Four identical walls form the sides of a 150 mm concrete cube mould, each covering the end of the next. Design that wall; 12,000 are needed a year. Datum: centre of the inner face, x along, y up, z outward.

- Cavity: x and y ± 75 mm, flat within 0.03 mm. Top and bottom seal or strike off at y = ± 75.
- At x = -75 the end meets the neighbour's inner face at 90 ± 0.5 degrees. It carries two 6 x 14 mm dowels at y = ± 41, z = 16, standing out 4 mm.
- Past x = 75 the wall covers the next one's end, and receives its dowels at x = 91.
- M10 x 40 carriage bolts (24 mm head, 10 mm square neck) enter sideways at z = 19 and x = 94, at mid-height. They pull up to 20 kN.
- A clamp toe 32 mm wide presses with 7.4 kN, 12 mm above the floor, from z = 16 to 24. Drawn back to z = 27, it must let the wall lift.
- A 500 N knock from inside; wet grout; joints prised open daily.
- At most 3.2 kg and 45 mm deep.

Flanges on a thin plate give wide joint faces within 3.2 kg. I choose grey cast iron, sand cast without cores: the pattern pulls square to the plate, with 2 degrees of draft and 10 mm fillets.

The plate is 10 mm thick. The knock gives 18,750 N mm / 2,500 mm³ = 7.5 MPa. Flanges at top, bottom and butt end reach z = 30; the tail stays open for a spanner.

Raised lands 15 mm wide limit milling at the rim and floor. The clamp pad is 44 mm wide, stops at z = 24 and stands on the floor, so the toe's force goes straight down.

Both bolt slots are 11 mm wide and open at one end; the one in the butt flange stops the square neck turning. A recess clears the head and leaves 6 mm of plate there.

Dowels press into 5.99 mm holes 10 mm deep. The 6.05 mm sockets run through, so grout is pushed out. Two notches in the butt face take a screwdriver.

The inner face is ground; the outside is painted.

CAD program (FreeCAD, mm):

```python
"""Wall."""

import math

import FreeCAD as App
import Part
from FreeCAD import Vector

CUBE = 150  # cavity to IS 10086 and EN 12390-1
HALF = CUBE / 2
DRAFT = 2
STOCK = 3  # machining stock
PLATE = 10
REACH = 30  # of the flanges from the inner face, and of the tail past the cavity
TAIL = HALF + REACH
CORNER_R, BLEND_R, EDGE_R, ROOT_R = 10, 10, 1.5, 2
LAND_W, LAND_H, LAND_R = 15, 1.5, 6  # raised lands: the strike-off rim, and the seal on the base
BRIM_EDGE, BRIM_ROOT = 12, 16  # underside of the brim, below the rim
FOOT_EDGE, FOOT_ROOT = 9.5, 13  # top of the bottom flange, above the base
UPRIGHT_EDGE, UPRIGHT_ROOT = 12, 13  # inside of the upright flange, from the butt face
PAD_W, PAD_H, PAD_REACH = 44, 12, 24  # seat for a clamp's toe
PAD_CUT, PAD_R, PAD_FLOOR = 54, 4.5, PLATE + 0.5  # the cut across the pad has round corners and clears the plate
NOTCH_L, NOTCH_DEPTH = 14, 2.5  # prising notches in the butt face
NOTCH_FLOOR = 22  # from the inner face
BOLT_AT = 19  # from the inner face
SLOT_W = 11  # keeps the square neck of a DIN 603 M10 bolt from turning
NECK_AT = PLATE + SLOT_W / 2  # centre of the slot's end in the upright flange
SEAT_AT, SEAT_D, SEAT_L = 11, 26, 8  # recess for the bolt's head
DOWEL_AT, DOWEL_PITCH = 16, 82
DOWEL_D, DOWEL_L, DOWEL_OUT = 6, 14, 4  # ISO 8734 m6 pin; it stands out little, so that a corner frees at the first prise
PRESS_D, PRESS_DEPTH = DOWEL_D - 0.01, DOWEL_L - DOWEL_OUT  # the dowel is pressed home on the floor of its hole
SOCKET_D = DOWEL_D + 0.05  # slides on the neighbour's dowels; open to the outside, so that they push the grout out


def between(z, x0, x1, y0, y1):
    """Draws a level rectangle by its edges."""
    return Part.makePolygon([
        Vector(x0, y0, z), Vector(x1, y0, z), Vector(x1, y1, z), Vector(x0, y1, z), Vector(x0, y0, z),
    ])


def grown(rect, by):
    """Moves the edges x0, x1, y0, y1 of a rectangle outwards."""
    x0, x1, y0, y1 = rect
    return x0 - by, x1 + by, y0 - by, y1 + by


def frustum(z0, base, z1, top):
    """Makes the solid between two level rectangles, each given by its edges x0, x1, y0, y1."""
    x0, x1, y0, y1 = base
    u0, u1, v0, v1 = top
    # A wedge rises along y, so its axes are turned round: x to y, y to z, z to x
    wedge = Part.makeWedge(y0, z0, x0, u0, v0, y1, z1, x1, u1, v1)
    return wedge.rotated(Vector(0, 0, 0), Vector(1, 1, 1), 120)


def edges_at(shape, z):
    """Lists the edges centred at a height."""
    return [edge for edge in shape.Edges if abs(edge.CenterOfMass.z - z) < 0.01]


def last_edge_at(shape, z):
    """Finds the edge nearest the tail at a height."""
    return max(edges_at(shape, z), key=lambda edge: edge.CenterOfMass.x)


def slot(end, out, width, depth):
    """Makes a slot with a round end about a point, open in the direction out."""
    side = out.cross(depth).normalize() * (width / 2)
    tip = end - Vector(out).normalize() * (width / 2)
    arc = Part.Arc(end + side, tip, end - side).toShape()
    sides = Part.makePolygon([end - side, end - side + out, end + side + out, end + side])
    return Part.Face(Part.Wire([arc] + sides.Edges)).extrude(depth)


def wall_casting():
    """The wall as it leaves the sand, parted at the inner face."""
    butt, rim = -HALF - STOCK, HALF + STOCK
    slope = math.tan(math.radians(DRAFT))
    flare = REACH * slope  # widening of a cut over the height REACH

    outline = (butt, TAIL, LAND_H - HALF, HALF - LAND_H)
    wall = frustum(-STOCK, outline, REACH, grown(outline, -(STOCK + REACH) * slope))
    wall = wall.makeFillet(CORNER_R, [last_edge_at(wall, REACH)])
    wall = wall.makeFillet(EDGE_R, [edge for edge in edges_at(wall, REACH) if abs(edge.CenterOfMass.y) > 1])

    # Hollow between the three flanges, open at the tail
    hollow = Part.makeLoft([
        between(PLATE, UPRIGHT_ROOT - HALF, CUBE, FOOT_ROOT - HALF, HALF - BRIM_ROOT),
        between(REACH, UPRIGHT_EDGE - HALF, CUBE, FOOT_EDGE - HALF, HALF - BRIM_EDGE),
    ], True, False)
    blends = [
        edge for edge in hollow.Edges
        if edge.CenterOfMass.z < REACH - 1 and edge.CenterOfMass.x < CUBE - 1
    ]
    blends.sort(key=lambda edge: edge.CenterOfMass.x + edge.CenterOfMass.z)
    wall = wall.cut(hollow.makeFillet(BLEND_R, blends))
    # The fillet runs on along the whole lip of the hollow
    wall = wall.makeFillet(EDGE_R, [last_edge_at(wall, PLATE)])

    # Lands
    outline = (butt, HALF + LAND_W, HALF - FOOT_EDGE, rim)
    land = frustum(-STOCK, outline, LAND_W, grown(outline, -(STOCK + LAND_W) * slope))
    land = land.makeFillet(LAND_R, [last_edge_at(land, LAND_W)])
    wall = wall.fuse(land).fuse(land.mirror(Vector(0, 0, 0), Vector(0, 1, 0))).removeSplitter()

    def at_land_root(edge):
        """Tells the edges where a land rises from the side of the wall."""
        c = edge.CenterOfMass
        return 0 < c.x < HALF + LAND_W + 5 and HALF - 3 < abs(c.y) < HALF - 1 and 0 < c.z < LAND_W + 1

    wall = wall.makeFillet(ROOT_R, [edge for edge in wall.Edges if at_land_root(edge)])

    # Clamp pad, set back from the edge of the bottom flange
    pad_y, pad_l = PAD_H / 2 - HALF, PAD_H + STOCK
    outline = (-PAD_W / 2, PAD_W / 2, pad_y - pad_l / 2, pad_y + pad_l / 2)
    window = frustum(PAD_REACH, outline, PAD_REACH + REACH, grown(outline, flare))
    pad = frustum(-STOCK, grown(outline, (PAD_REACH + STOCK) * slope), PAD_REACH, outline)
    wall = wall.cut(window).fuse(pad)

    # Prising notches
    tip = NOTCH_DEPTH - HALF
    narrow, wide = NOTCH_L / 2 - NOTCH_DEPTH, NOTCH_L / 2 + STOCK
    top_narrow = narrow + (math.sqrt(2) - 1) * flare
    top_wide = wide + (math.sqrt(2) + 1) * flare
    for y in (-DOWEL_PITCH / 2, DOWEL_PITCH / 2):
        floor = Part.makePolygon([
            Vector(butt, y - wide, NOTCH_FLOOR),
            Vector(tip, y - narrow, NOTCH_FLOOR),
            Vector(tip, y + narrow, NOTCH_FLOOR),
            Vector(butt, y + wide, NOTCH_FLOOR),
            Vector(butt, y - wide, NOTCH_FLOOR),
        ])
        top = Part.makePolygon([
            Vector(butt - flare, y - top_wide, NOTCH_FLOOR + REACH),
            Vector(tip + flare, y - top_narrow, NOTCH_FLOOR + REACH),
            Vector(tip + flare, y + top_narrow, NOTCH_FLOOR + REACH),
            Vector(butt - flare, y + top_wide, NOTCH_FLOOR + REACH),
            Vector(butt - flare, y - top_wide, NOTCH_FLOOR + REACH),
        ])
        wall = wall.cut(Part.makeLoft([floor, top], True, True))

    # Dimple that clears the bolt's head
    inside = Part.makeBox(CUBE, CUBE, CUBE, Vector(SEAT_AT + SEAT_L - HALF, -HALF, -HALF))
    inside = inside.rotated(Vector(0, 0, 0), Vector(0, 1, 0), -DRAFT)
    dimple = Part.makeSphere(SEAT_D / 2, Vector(SEAT_AT + SEAT_L - HALF, 0, BOLT_AT), Vector(1, 0, 0))
    return wall.cut(dimple.common(inside))


# Inner face, butt face and both lands
wall = wall_casting().common(Part.makeBox(HALF + CUBE, CUBE, CUBE, Vector(-HALF, -HALF, 0)))

# Top of the clamp pad
pad_cut = Part.makeBox(PAD_CUT, PAD_CUT, REACH, Vector(-PAD_CUT / 2, PAD_H - HALF, PAD_FLOOR))
pad_cut = pad_cut.makeFillet(PAD_R, [edge for edge in pad_cut.Edges if edge.BoundBox.ZLength > 1])
wall = wall.cut(pad_cut)

# Bolt slots in the tail and the upright flange, and the seat of the bolt's head
wall = wall.cut(slot(Vector(HALF + BOLT_AT, 0, 0), Vector(REACH, 0, 0), SLOT_W, Vector(0, 0, REACH)))
wall = wall.cut(slot(Vector(-HALF, 0, NECK_AT), Vector(0, 0, REACH), SLOT_W, Vector(SEAT_AT, 0, 0)))
wall = wall.cut(slot(Vector(SEAT_AT - HALF, 0, BOLT_AT), Vector(0, 0, REACH), SEAT_D, Vector(SEAT_L, 0, 0)))

# Sockets through the tail, and the dowels' holes in the butt face
for y in (-DOWEL_PITCH / 2, DOWEL_PITCH / 2):
    wall = wall.cut(Part.makeCylinder(SOCKET_D / 2, REACH, Vector(HALF + DOWEL_AT, y, 0)))
    wall = wall.cut(Part.makeCylinder(PRESS_D / 2, PRESS_DEPTH, Vector(-HALF, y, DOWEL_AT), Vector(1, 0, 0)))

result = wall.removeSplitter()
Part.show(result)
```
